Two of these, one each side, tow a drum 300 mm across and 1,000 mm long; measured from the drum's axis and mid-plane, each holds at its rear a bearing housing with a 19.2 mm spigot, 6.5 mm long, whose shoulder is 523 mm out. In front the pair shares a hitch channel 51 mm wide inside, from 600 mm ahead, with an M8 bolt through each at 637 mm ahead and 12.5 mm off the mid-plane, and M6 screws hold a scraper between them at 185 or 258 mm ahead. A plug on the drum's end sweeps 12 mm beyond it at 96 to 138 mm radius, each side takes 500 N forward or back at 514 mm out, and 20,000 are needed a year for outdoor use.

The load sits 500 mm to the side of the hitch, so bending decides the section: 250 N·m if nothing braces the pair. A 25 × 2 mm tube has 770 mm³ and sees 325 MPa, which S355 bears; a 20 × 2 mm tube would see 540 MPa. Two such tubes also fill the 51 mm channel with room for paint.

All bends lie in one plane with one 75 mm radius, so one shape, turned over, serves both sides. The tube runs forward with 4.5° of toe-in, turns in at an elbow 364 mm ahead, turns forward again beside its twin and runs straight to 700 mm. It clears the plug by about 5 mm.

The rear end is pressed flat to 4 mm, about 38 mm wide, flush with the tube's inner side, and drilled 19.5 mm for the spigot. That saves a welded lug. The scraper holes are drilled square to the toed-in tube, clear of the bends.

The model, in FreeCAD:

```python
"""Arm. Bent in one plane, so the same arm, turned over, serves the other side.

The origin lies on the drum's axis, 535.5 mm out from its mid-plane, in line with the middle of the tube's rear;
+Y points ahead and -X inward.
"""

from math import cos, pi, radians, tan
import FreeCAD as App
import Part
from FreeCAD import Vector

DRUM_L = 1000
THRUST_T = 2
FLANGE_T = 1
CHAMFER = 0.3
BUSH_L = 19
EYE_D = 19.5
END_PLAY = 1  # each side
EYE_X = DRUM_L / 2 + THRUST_T + END_PLAY + FLANGE_T + BUSH_L
TUBE_D, BEND_R = 25, 75
TUBE_WALL = 2
FLAT_L, TAPER_L, TAIL = 44, 30, 16  # the flattened end, its run-out, and its reach behind the axle
TOE_Y, TOE_IN, ELBOW_Y, SWEEP = 65, 4.5, 364, 71
ARM_END_Y = 700
TOE = tan(radians(TOE_IN))
ELBOW_IN = (ELBOW_Y - TOE_Y) * TOE
NECK_Y = ELBOW_Y + (EYE_X - ELBOW_IN) / tan(radians(SWEEP))
ARM_CORNERS = [(0, TOE_Y), (-ELBOW_IN, ELBOW_Y), (-EYE_X, NECK_Y), (-EYE_X, ARM_END_Y)]
M8_HOLE = 9
ARM_BOLT_Y = 637
SCRAPER_Y = 258
SCRAPING_Y = 185
M6_HOLE = 6.6
STUD_HOLES = [((TOE_Y - y) * TOE, y) for y in (SCRAPER_Y, SCRAPING_Y)]


def circle(diameter, placement):
    wire = Part.Wire([Part.makeCircle(diameter / 2)])
    wire.Placement = placement
    return wire


def slot(length, width, placement):
    """Slot with its length along the local Y."""
    r = width / 2
    h = length / 2 - r
    p1, p2, p3, p4 = Vector(-r, -h, 0), Vector(-r, h, 0), Vector(r, h, 0), Vector(r, -h, 0)
    wire = Part.Wire([
        Part.LineSegment(p1, p2).toShape(),
        Part.Arc(p2, Vector(0, h + r, 0), p3).toShape(),
        Part.LineSegment(p3, p4).toShape(),
        Part.Arc(p4, Vector(0, -h - r, 0), p1).toShape(),
    ])
    wire.Placement = placement
    return wire


def bent_path(points, radius):
    """Polyline with an arc of the given radius at each inner corner."""
    edges = []
    start = points[0]
    for before, corner, after in zip(points, points[1:], points[2:]):
        back = (before - corner).normalize()
        ahead = (after - corner).normalize()
        half_turn = (pi - back.getAngle(ahead)) / 2
        setback = radius * tan(half_turn)
        arc_start = corner + back * setback
        arc_mid = corner + (back + ahead).normalize() * (radius / cos(half_turn) - radius)
        arc_end = corner + ahead * setback
        edges.append(Part.LineSegment(start, arc_start).toShape())
        edges.append(Part.Arc(arc_start, arc_mid, arc_end).toShape())
        start = arc_end
    edges.append(Part.LineSegment(start, points[-1]).toShape())
    return Part.Wire(edges)


flat_t, flat_w = 2 * TUBE_WALL, pi * (TUBE_D - TUBE_WALL) / 2 + TUBE_WALL
flat_y = FLAT_L - TAIL
round_y = flat_y + TAPER_L
upright = App.Rotation(Vector(1, 0, 0), 90)
# The flat lies flush with the tube's inner side and is not cranked past it
flat_at = App.Placement(Vector((flat_t - TUBE_D) / 2, flat_y, 0), upright)
round_at = App.Placement(Vector(0, round_y, 0), upright)

path = bent_path([Vector(x, y, 0) for x, y in [(0, round_y), *ARM_CORNERS]], BEND_R)
arm = path.makePipeShell([circle(TUBE_D, round_at)], True, False)
front = max(arm.Faces, key=lambda face: face.CenterOfMass.y)
arm = arm.makeChamfer(CHAMFER, front.Edges)
bore = path.makePipeShell([circle(TUBE_D - 2 * TUBE_WALL, round_at)], True, False)
arm = arm.cut(bore)

taper = Part.makeLoft([slot(flat_w, flat_t, flat_at), circle(TUBE_D, round_at)], True)
taper_bore = Part.makeLoft(
    [slot(flat_w - flat_t, 0.1, flat_at), circle(TUBE_D - 2 * TUBE_WALL, round_at)], True
)
flat = Part.Face(slot(flat_w, flat_t, flat_at)).extrude(Vector(0, -FLAT_L, 0))  # its end is left square
arm = arm.fuse(taper).cut(taper_bore).fuse(flat)

arm = arm.cut(Part.makeCylinder(EYE_D / 2, 2 * TUBE_D, Vector(-TUBE_D, 0, 0), Vector(1, 0, 0)))
stud_axis = Vector(1, TOE, 0).normalize()
for x, y in STUD_HOLES:
    # drilled, without the dents that a punch leaves round them
    arm = arm.cut(
        Part.makeCylinder(M6_HOLE / 2, 2 * TUBE_D, Vector(x, y, 0) - stud_axis * TUBE_D, stud_axis)
    )
arm = arm.cut(Part.makeCylinder(M8_HOLE / 2, 2 * TUBE_D, Vector(-EYE_X, ARM_BOLT_Y, -TUBE_D)))

result = arm
Part.show(result)
```
